We need a guide bush for the lifting column of a vacuum robot. The column is ground and hard-chromed, 50 mm in diameter. It slides 250 mm at 100 mm/s and turns half a revolution each way. The bush sits in a 60 mm aluminium bore, on the air side of two greased lip seals that run on the same track. A snap ring below it and the first seal above it leave 18 mm of length.

With the robot lying on a bench and the column run out, the bush takes up to 500 N sideways. It must never mark the chromed track, because a scratch there leaks. Room temperature. 150 a year.

Protecting the seal track decides the material. Acetal is far softer than chrome and slides well with the little grease that the seals leave. The bush is turned and bored in one chucking, so bore and outside run true.

Pressure is 500 / (50 x 18) = 0.56 MPa, and at 100 mm/s that gives 0.056 MPa m/s, which is modest for short moves.

What needs care is the fit. The outside is 60.08 mm for a 60 mm bore, a press of 0.08 mm. Pressing closes the bore by about 0.1 mm, so I make it 50.25 mm and expect 50.15 mm in place, or 0.15 mm of clearance on the column. The length fills the 18 mm, so the bush also backs the first seal. Chamfers of 0.8 mm lead it into the housing and the column into it.

The model, in FreeCAD:

```python
"""Column bush."""

import FreeCAD as App
import Part
from FreeCAD import Vector

PRESS = 0.04
COLUMN_SEAL = (50, 60, 7)

BUSH_LENGTH = 18
outside = (COLUMN_SEAL[1] + 2 * PRESS) / 2
inside = (COLUMN_SEAL[0] + 0.25) / 2  # its bore closes by 0.1 when pressed in
edge = 0.8

section = [
    (outside - edge, 0),
    (outside, edge),
    (outside, BUSH_LENGTH - edge),
    (outside - edge, BUSH_LENGTH),
    (inside + edge, BUSH_LENGTH),
    (inside, BUSH_LENGTH - edge),
    (inside, edge),
    (inside + edge, 0),
]
half = Part.Face(Part.makePolygon([Vector(x, 0, z) for x, z in section + section[:1]]))

result = half.revolve(Vector(0, 0, 0), Vector(0, 0, 1), 360)
Part.show(result)
```
